A research robot's head is open at the top, and a white helmet should close it and keep light knocks off the camera inside. Take the helmet's own upright axis as z, x forward, with z = 0 lying 12 mm below the line between two screw bosses on the head; these end at y = ±68 and take 2.9 mm tapping screws from outside. Under the helmet the head reaches 73 mm from the axis and 47 mm up, and the upper edge of the camera's view starts at x = 42, z = −16 and rises forwards at 9°, which must stay free across the full width. It is used indoors, is no rated protection, and is made twice a year.

The shape is a double-curved dome with inward bosses, wanted twice a year. Printing it in PA12 needs no tool, and it can be sanded and painted white.

The dome has an outer radius of 82 mm at the rim, is 90 mm high and 2.5 mm thick. That leaves about 6 mm of air beside the head near the rim.

At the back a skirt runs 22 mm below the rim and flares out by 7 mm. In front the same skirt would hang in the picture: at x = 82 the view's upper edge is at z = −9. So everything below z = 0 is cut away ahead of about x = 30, and the brow clears the view by 9 mm.

Three posts of 11 mm reach inwards, two at the sides to y = ±68 and one at the back to x = −72, and rest on bosses of the head. The screws sit in 6.5 mm wells with a 3 mm floor, so the heads lie sunk and the short screws still bite well.

The two side screws lie on one line, and alone only their friction would keep the helmet from turning about it: at 300 N of clamp each and a friction of 0.3 they hold about 1 N m, so some 12 N on the brow would tip it, and 7° would put it in the picture. That is why the third post stands at the back, at y = 0 and z = 12. Friction there adds 300 × 0.3 × 0.072 = 6.5 N m, so the helmet slips only at about 90 N on the brow, and then the screw in its 3.2 mm hole stops it within 0.3 mm, a quarter of a degree.

The head has its 73 mm at the front corners; at the back it reaches only about 69 mm, so the third post passes it by 3 mm as the helmet is lowered on. The head's designer is asked for a third boss like the two at the sides, 9 mm across with a 2.3 mm hole 11 mm deep, that points back along x and ends at x = −72, y = 0 and z = 12.

The part in build123d (millimetres):

```python
"""Helmet. z = 0 is the rim over the brow; the skirt at the back reaches below it."""

from build123d import *

FLANGE = 3
HELMET = (82, 90)
HELMET_SKIRT = 22
HELMET_SCREW_Z, HELMET_PAD_Y, HELMET_PAD_BACK = 12, 68, 72
X = Vector(1, 0, 0)
Y = Vector(0, 1, 0)
Z = Vector(0, 0, 1)
UP, DOWN = (Align.CENTER, Align.CENTER, Align.MIN), (Align.CENTER, Align.CENTER, Align.MAX)
CUT = Mode.SUBTRACT


def face(origin, normal=Z, x=None):
    """The plane of a face, its normal pointing out of the material."""
    return Plane(Vector(origin), x_dir=x or (Y if abs(normal.X) > 0.9 else X), z_dir=normal)


def outline(corners):
    """A flat face from corners (x, y) or (x, y, radius)."""
    area = sum(a[0] * b[1] - a[1] * b[0] for a, b in zip(corners, corners[1:] + corners[:1]))
    shape = Face(Wire.make_polygon([c[:2] for c in (corners if area > 0 else corners[::-1])]))
    for corner in corners:
        if len(corner) > 2:
            shape = shape.fillet_2d(corner[2], [shape.vertices().sort_by_distance((*corner[:2], 0))[0]])
    return shape


def holes(plane, spots, d, depth):
    with Locations(*[plane.location * Pos(*spot) for spot in spots]):
        Cylinder(d / 2, depth, align=DOWN, mode=CUT)


def posts(plane, spots, d, height):
    with Locations(*[plane.location * Pos(*spot) for spot in spots]):
        Cylinder(d / 2, height, align=UP)


radius, height = HELMET
with BuildPart() as helmet:
    with BuildSketch(Plane.XZ):
        with BuildLine():
            for wall in (0, 2.5):
                r, h = radius - wall, height - wall
                Spline((0, h), (0.5 * r, 0.88 * h), (0.87 * r, 0.52 * h), (r, 0), (r + 1.5, -0.5 * HELMET_SKIRT), (r + 7, -HELMET_SKIRT), tangents=((1, 0), (0.6, -1)))
            Line((0, height), (0, h))
            Line((radius + 7, -HELMET_SKIRT), (r + 7, -HELMET_SKIRT))
        make_face()
    revolve(axis=Axis.Z)
    brow = outline([(-8, -HELMET_SKIRT - 4), (22, 0, 20), (radius + 10, 0), (radius + 10, -HELMET_SKIRT - 4)])
    extrude(Plane.XZ * brow, amount=radius + 10, both=True, mode=CUT)
    for way, reach in ((Y, HELMET_PAD_Y), (-Y, HELMET_PAD_Y), (-X, HELMET_PAD_BACK)):     # the one at the back stops a turn about the other two
        pad = face(way * reach + Z * HELMET_SCREW_Z, way)
        posts(pad, [(0, 0)], 11, radius - reach - 2.5)
        holes(pad.offset(20), [(0, 0)], 6.5, 20 - FLANGE)
        holes(pad.offset(FLANGE), [(0, 0)], 3.2, FLANGE)

result = helmet.part
```
